A motor's holding brake grips a thin friction disc. This part ties the disc to the shaft but lets it float lengthwise.

Requirements:
- The disc's steel core is 1.5 mm thick and has a punched 18 mm square hole with corners of R2. It sits 0.85 to 2.35 mm from the hub's rear end and moves up to 0.15 mm along it.
- The shaft seat is 13.025 mm js6 and ends at a shoulder with a 1.3 mm relief. The hub goes on from the shaft's rear, up to that shoulder.
- The disc is slid on later, also from the rear.
- Holding torque is 2.2 N m. A little rocking is accepted; jamming is not.
- Any hub must fit any disc, at 50,000 a year.

A square prism with a round bore comes straight out of a powder press, so the hub is sintered steel, steam blackened. Milling flats on bar would add a step to each of 50,000 parts.

The flats measure 17.84 mm. The 0.16 mm of play covers the scatter of both sintering and punching, and costs about 0.7 degrees of rocking each way. Corners of R2.5 stay clear of the disc's R2.

Length comes from the press fit. The bore is reamed to H6, and 6.7 of the hub's 8 mm bear on the seat. At the smallest interference, about 0.008 mm, that holds roughly 3 N m with a friction of 0.1, against 2.2 needed.

The rear edge has a 0.8 mm chamfer that finds the disc's hole. It ends just before the place where the closed brake holds the disc. A small countersink at the front starts the hub on the shaft.

The part in CadQuery (millimetres):

```python
"""Brake hub."""

import cadquery as cq

HUB_SEAT = 13
DISC_SQUARE, HUB_R, HUB_H, HUB_LEAD = 18, 2.5, 8, 0.8
HUB_PLAY = 0.16  # any hub as sintered floats in any disc as punched
HUB_FLATS = DISC_SQUARE - HUB_PLAY

hub = (
    cq.Workplane("XY")
    .box(HUB_FLATS, HUB_FLATS, HUB_H, centered=(True, True, False))
    .edges("|Z")
    .fillet(HUB_R)
    .faces("<Z")
    .edges()
    .chamfer(HUB_LEAD)  # finds the disc
    .faces(">Z")
    .workplane()
    .cskHole(HUB_SEAT, HUB_SEAT + 2 * 0.3, 90)
)

result = hub
```
